Below each motor of a spraying drone hangs a tube, 30 mm outside and 28 mm inside, with a spinning-disc sprayer at its lower end. This part connects the two and shields the sprayer. Heights count from the tube's end. At 13.5 mm the tube has a 2.3 mm hole in one side, for a thread-forming screw ST2.9. The sprayer's motor is 52 mm across and 50 mm long, with its top at -2.5 mm and two M3 screws on a 45 mm circle. It turns a pair of discs, 88 mm across at most, at up to 15,000 rpm with 0.14 N m, 0.3 at peak; liquid leaves them between -68 and -72 mm. A pipe and a cable come down through the tube. Some liquid leaves the discs as threads that still have to be broken up. It is soaked in chemical daily and gets knocked. 12,000 a year.

A socket, a motor mount and a hood share one axis, so I mould them together in glass-filled nylon. The socket grips 30 mm of the tube, with a cross hole for a small screw that backs up the glue. Below it a 2.5 mm floor carries the motor and leaves a 28 mm opening for pipe and cable.

The hood follows the motor closely, then flares to 120 mm across, so spray doesn't run back onto the motor. From its rim hang 36 fixed teeth, 3.5 mm wide and 8 mm long. They reach from -66 to -74 mm and so cover the height at which liquid leaves the discs, about 12 mm outside the disc's edge. Threads of liquid hit them and break up, while gaps of some 6.6 mm let the drops out. The cross hole is drilled after moulding, which saves a slide.

The part in CadQuery (millimetres):

```python
"""Atomizer housing."""

import math
import cadquery as cq

BORE_DRAFT = 0.6
CLEAR = {2.9: 3.4, 3: 3.4, 4: 4.5, 5: 5.5, 6: 6.6, 8: 8.4}  # clearance holes by screw
WALL = 2.5
STEM_D = 30
STEM_WALL = 1
STEM_SOCKET = 30
STEM_SCREW = 13.5
HOOD = [(30, 0), (33, -54), (59.8, -62), (60, -66)]
HOOD_RIM, HOOD_TEETH, TOOTH_W, TOOTH_L = 4, 36, 3.5, 8  # fixed teeth break up what the disc throws off
SPINNER_CIRCLE = 45
SHELL = 2


def tan(degrees):
    return math.tan(math.radians(degrees))


def outline(points):
    """Sketch of a polygon; a third number rounds that corner."""
    drawn = cq.Sketch().polygon([p[:2] for p in points + points[:1]])
    for x, y, radius in (p for p in points if len(p) > 2):
        drawn = drawn.reset().vertices(cq.selectors.NearestToPointSelector((x, y, 0))).fillet(radius)
    return drawn.reset()


moulded = False

(r0, z0), (r1, z1), (r2, z2), (r3, z3) = HOOD
bore, socket = STEM_D / 2 - STEM_WALL, STEM_D / 2 + 0.05

# half section (radius, height), revolved about z
section = outline([
    (bore, 0), (socket, 0), (socket + STEM_SOCKET * tan(BORE_DRAFT), STEM_SOCKET),
    (socket + WALL - 0.1, STEM_SOCKET), (socket + WALL + 0.4, z0),
    (r0, z0, 3.5), (r1, z1, 4), (r2, z2, 2), (r3, z3),
    (r3 - HOOD_RIM, z3), (r2 - HOOD_RIM, z2 - 1.4), (r1 - SHELL, z1 - 1.9, 6),
    (r0 - SHELL, -WALL, 1), (bore, -WALL),
])
part = cq.Workplane("XZ").placeSketch(section).revolve(360, (0, 0, 0), (0, 1, 0))

teeth = (
    cq.Workplane("XY", origin=(0, 0, z3))
    .polarArray(r3 - HOOD_RIM / 2, 0, 360, HOOD_TEETH)
    .rect(HOOD_RIM - 0.3, TOOTH_W)
    .extrude(-TOOTH_L, taper=3)
)
part = part.union(teeth)

spinner_holes = (
    cq.Workplane("XY")
    .polarArray(SPINNER_CIRCLE / 2, 0, 360, 2)
    .circle(CLEAR[3] / 2)
    .extrude(-WALL)
)
part = part.cut(spinner_holes)

if not moulded:
    stem_screw = cq.Workplane("XZ", origin=(0, 0, STEM_SCREW)).circle(CLEAR[2.9] / 2).extrude(-STEM_D)
    part = part.cut(stem_screw)

result = part
```
